In a small plug valve a spring pulls the plug into its seat, and this washer passes the spring's 5.5 N to the underside of the body. It must turn with the plug, so that drag on the body never reaches the adjusting nut. Taking the body's flat underside as datum: the hole there is 5.7 mm across, and the plug's stem is 3.2 mm with two flats 2.5 mm apart, running to 1.3 mm below. The spring is 4.2 mm outside and bears 0.5 mm below the datum. The nut's neck, 5.8 mm across, normally ends 0.9 mm below and must be able to rise 0.4 mm before this piece stops it. The valve is handled daily and rinsed with solvents. We need 20,000 a year.

The piece is a short turned ring with a shaped hole, so it is parted from 7 mm brass rod drawn with a straight knurl, then broached and plated. At 7 mm it overlaps the body's 5.7 mm hole by 0.5 mm all round, even at the bottom of the knurl.

It is 0.9 mm thick. A well 6 mm across and 0.4 mm deep faces the nut; its floor seats the spring, takes the nut's neck with 0.1 mm to spare a side, and stops it after 0.4 mm.

The 0.5 mm left under the well carries the hole: 3.26 mm round, with flats 2.56 mm apart. That is 0.03 mm of play a side, enough to slide on the stem while still turning with it.

The model, in FreeCAD:

```python
"""Washer."""

import FreeCAD as App
import Part
from FreeCAD import Vector

knurl_d, knurl_teeth, knurl_depth, knurl_w = 7, 42, 0.15, 0.3  # drawn rod with a straight knurl
ring_h = 0.9
key_play = 0.03  # a side
well_d, well_h = 6, 0.4  # in the washer: seats the spring, and takes the nut's neck as the nut is tightened
edge_break = 0.15
key_d = 3.2
key_flats = 2.5


def knurl_grooves():
    """The vee grooves of the straight knurl, seen along the axis."""
    points = [(-knurl_depth, 0), (knurl_depth, -knurl_w), (knurl_depth, knurl_w), (-knurl_depth, 0)]
    vee = Part.Face(Part.makePolygon([Vector(knurl_d / 2 + x, y, -ring_h) for x, y in points]))
    groove = vee.extrude(Vector(0, 0, ring_h))
    return [groove.rotated(Vector(0, 0, 0), Vector(0, 0, 1), i * 360 / knurl_teeth) for i in range(knurl_teeth)]


bottom = Vector(0, 0, -ring_h)
washer = Part.makeCylinder(knurl_d / 2, ring_h, bottom)
bottom_edges = [e for e in washer.Edges if all(v.Z < -ring_h / 2 for v in e.Vertexes)]
washer = washer.makeChamfer(edge_break, bottom_edges)
washer = washer.cut(knurl_grooves())
# Well
washer = washer.cut(Part.makeCylinder(well_d / 2, well_h, bottom))
# Hole with two flats
flats_w = key_flats + 2 * key_play
hole = Part.makeCylinder(key_d / 2 + key_play, ring_h, bottom).common(
    Part.makeBox(flats_w, knurl_d, ring_h, Vector(-flats_w / 2, -knurl_d / 2, -ring_h))
)
washer = washer.cut(hole)

result = washer
Part.show(result)
```
